- Needed: a hand grip for the screw that locks a folding arm on a drone. Crews turn it with gloves on, and must spot it quickly on a black hub.
- Datum: the knob's foot, on the screw's axis.
- Screw: a 6 mm stem that reaches 7.5 mm above the foot, with a 2.5 mm cross hole at 3.8 mm.
- A spring pin, 2.5 x 12 mm, joins the two.
- Below: a rubber washer, 12 mm across and 3 mm thick, which the foot presses down to 2.4 mm when the screw is tight.
- Torque: up to 1 N m by hand.
- Room: a free circle of 22 mm radius round the axis.
- Rain and sun; 200 a year, with no budget for moulds.

A bar gives fingers more leverage than a round knob, so this one is 33 mm long. Its corners sweep about 17 mm, inside the free 22. The section is rounded above a flat foot and changes along the length, up to 16.5 mm wide and 12 mm high, so a glove finds hold.

Such a shape costs nothing extra when printed in PA12 powder, and 200 a year don't pay for a mould. It is dyed red.

The stem's bore is 6.2 mm wide, 7.5 mm deep and blind, which leaves about 2 mm of nylon on top and keeps out rain from above. The cross hole runs right through, so the pin can be driven out again; a little water can creep in there, as the spring pin is hollow and slotted. At 1 N m the pin presses on the nylon with 110 N a side over 2.5 x 2.9 mm, or 15 MPa.

The part in CadQuery (millimetres):

```python
"""Lock knob."""

import cadquery as cq

LOCK_STEM_D = 6
KNOB_BORE = 7.5
KNOB_PIN = (2.5, 12)
KNOB_PIN_Z = 3.8
KNOB_L = 33
KNOB_ROWS = [(7, 5.5), (13.5, 10), (16.5, 12), (16, 11.5), (14.5, 9.8), (13, 9), (12.5, 9.4), (10.5, 8.2), (6, 5)]  # width and height, at even steps


def section(x, width, height):
    """A closed outline across the knob at x, with rounded top corners."""
    radius = 0.42 * width
    return (
        cq.Workplane("YZ", origin=(x, 0, 0))
        .moveTo(-width / 2, -1)
        .lineTo(width / 2, -1)
        .lineTo(width / 2, height - radius)
        .tangentArcPoint((-radius, radius))
        .lineTo(-width / 2 + radius, height)
        .tangentArcPoint((-radius, -radius))
        .close()
        .val()
    )


sections = []
for k, (width, height) in enumerate(KNOB_ROWS):
    sections.append(section(KNOB_L * (k / (len(KNOB_ROWS) - 1) - 0.5), width, height))

below = cq.Workplane("XY", origin=(0, 0, -2)).box(2 * KNOB_L, 2 * KNOB_L, 2, centered=(True, True, False))
stem_bore = cq.Workplane("XY").circle((LOCK_STEM_D + 0.2) / 2).extrude(KNOB_BORE)
pin_hole = cq.Workplane("XZ", origin=(0, 0, KNOB_PIN_Z)).circle(KNOB_PIN[0] / 2).extrude(KNOB_L / 2, both=True)

knob = (
    cq.Workplane(obj=cq.Solid.makeLoft(sections))
    .cut(below)
    .cut(stem_bore)
    .cut(pin_hole)
)

result = knob
```
